Four screws hold a servo motor together: each passes from the front shield through the stator stack into the rear shield.

Measured from the head's seat:
- clearance holes of 2.9 mm run to 76.1 mm, where an M2.5 thread in cast aluminium begins; it is 5.5 mm deep;
- the head lies in a round sink 5.5 mm wide, 2.6 mm deep, and may not stand out of it;
- it is driven from the front.

The four stand at 29 mm radius and must carry 3.0 N m of peak torque between stack and shields by friction alone, with ample reserve, through years of heating and cooling. Tightening torque is 0.6 N m. The shop needs 20,000 a year.

Friction at 0.15 needs 3.0 / (4 x 0.029 x 0.15) = 172 N a screw. Tightened to 0.6 N m, an M2.5 gives about 0.6 / (0.2 x 0.0025) = 1,200 N, seven times that.

A length of 80 mm puts 3.9 mm of thread into the aluminium, about 1.5 diameters, and stops short of the thread's end. Standard M2.5 screws don't come so long, and 20,000 a year justifies heading them from 23MnB4 wire, rolling the thread and hardening to class 8.8.

Only the last 10 mm is threaded. The rest stays at the 2.2 mm wire that the thread is rolled on. At 1,200 N the thread's 3.39 mm² carries 354 MPa, against a yield of 640. The shank stretches about 0.1 mm, which keeps the clamp when the joints settle. The pan head is 5 across and 2.1 high, so it lies 0.5 below the sink's edge, and its cross recess is driven from the front.

The part in build123d (millimetres):

```python
"""Tie screw. Longer than the standard's lengths, with a short rolled thread."""

from build123d import *

PITCH = {2.5: 0.45, 3: 0.5, 8: 1.25}  # ISO metric coarse
TIE_SCREW_L = 80
LONG_SCREW_THREAD = 10
PAN_D, PAN_H, PAN_R, CROSS_L, CROSS_W, CROSS_DEPTH = 5, 2.1, 1.1, 2.7, 0.7, 1.3  # ISO 7045 M2.5
UP = (Align.CENTER, Align.CENTER, Align.MIN)
DOWN = (Align.CENTER, Align.CENTER, Align.MAX)


def rolling_diameter(size):
    """The wire that a thread is rolled on."""
    return round(size - 0.65 * PITCH[size], 1)


def shank(size, length, thread=None):
    with BuildPart() as rod:
        with Locations((0, 0, -length)):
            Cylinder(size / 2, thread or length, align=UP)
        if thread:
            Cylinder(rolling_diameter(size) / 2, length, align=DOWN)
        else:
            chamfer(rod.edges().sort_by(Axis.Z)[0], 0.12 * size)
    return rod.part


def cross_recess():
    with BuildSketch() as cross:
        Rectangle(CROSS_L, CROSS_W)
        Rectangle(CROSS_W, CROSS_L)
    return cross.sketch


length = TIE_SCREW_L
thread = LONG_SCREW_THREAD

with BuildPart() as screw:
    Cylinder(PAN_D / 2, PAN_H, align=UP)
    fillet(screw.edges().sort_by(Axis.Z)[-1], PAN_R)
    with BuildSketch(Plane.XY.offset(PAN_H)):
        add(cross_recess())
    extrude(amount=-CROSS_DEPTH, mode=Mode.SUBTRACT)
    add(shank(2.5, length, thread))

result = screw.part
```
